A fixed partition divides the ring-shaped chamber of an air motor, and this seal closes the gap all round it at up to 1.0 MPa from either side. The chamber is 34 mm in bore and 27 mm long with 3 mm corners at the bore, and a greased rubber hub of 11.5 mm diameter turns against the seal's inner side by up to 272°. It lies in a groove 2 mm wide whose floor is 1.45 mm from bore, end walls and hub, with 0.6 mm radii at the hub's two corners; the air carries some oil mist at 5 to 60 °C, and the yearly need is 3,000.

A seal with ends would leak at them, so this is one endless frame that follows the groove. Nitrile stands the oil mist and the heat. It is compression moulded lying flat. The mould has to part at the 0.3 mm flat that the rounded edges leave in mid-width, so the flash line runs along the sealing band, and along the inside too. It is trimmed to 0.1 mm at most, as on an O-ring.

The frame is 0.25 mm larger than the chamber all round and 1.7 mm deep in section, so it is squeezed by 0.25 / 1.7 = 15%. Rubber keeps its volume, so it needs somewhere to go. I make the section 1.5 mm wide in the 2 mm groove and round its edges by 0.6 mm. It then fills about 2.24 of 2.90 mm², or 77%.

The rounded edges also leave a narrow band on the turning hub, which keeps friction down. The outline's 3.25 mm corners lead the seal into the bore. The inside has the groove floor's own outline, with its 0.6 mm corners, so the frame follows the floor all round.

The model, in FreeCAD:

```python
"""Partition seal. An endless frame, drawn as moulded: bore, end walls and hub squeeze it into the partition's groove."""

import math

import FreeCAD as App
import Part
from FreeCAD import Vector

SQUEEZE = 0.25  # by which moulded seals are larger than their room
BORE_D = 34
CHAMBER_L = 27
CORNER_R = 3
HUB_D = 11.5
GROOVE_DEPTH = 1.45
FRAME_W, FRAME_EDGE_R = 1.5, 0.6


def half_section(points):
    """A face of square (radius, z) corners; a third number rounds that corner."""
    corners = [Vector(p[0], 0, p[1]) for p in points]
    bends = []
    for i, corner in enumerate(corners):
        radius = points[i][2] if len(points[i]) == 3 else 0
        back = (corners[i - 1] - corner).normalize() * radius
        ahead = (corners[(i + 1) % len(corners)] - corner).normalize() * radius
        middle = corner + (back + ahead) * (1 - math.sqrt(0.5))
        bends.append((corner + back, middle, corner + ahead, radius))

    edges = []
    for i, (start, middle, end, radius) in enumerate(bends):
        edges.append(Part.LineSegment(bends[i - 1][2], start).toShape())
        if radius:
            edges.append(Part.Arc(start, middle, end).toShape())
    return Part.Face(Part.Wire(edges))


def seal_line(gap, *hub_corner):
    """The chamber's section from hub to bore, smaller by gap all round; the corners at the hub are sharp unless a radius is given."""
    hub, r, z, corner = HUB_D / 2 + gap, BORE_D / 2 - gap, CHAMBER_L / 2 - gap, CORNER_R - gap
    return half_section([(hub, -z, *hub_corner), (r, -z, corner), (r, z, corner), (hub, z, *hub_corner)])


outside, inside = seal_line(-SQUEEZE), seal_line(GROOVE_DEPTH, FRAME_EDGE_R)
width = Vector(0, FRAME_W, 0)
frame = outside.extrude(width).cut(inside.extrude(width))
frame.translate(width * -0.5)

# the edges round both flat sides, not those across the width
side_edges = [e for e in frame.Edges if abs(e.CenterOfMass.y) > FRAME_W / 4]
result = frame.makeFillet(FRAME_EDGE_R, side_edges)
Part.show(result)
```
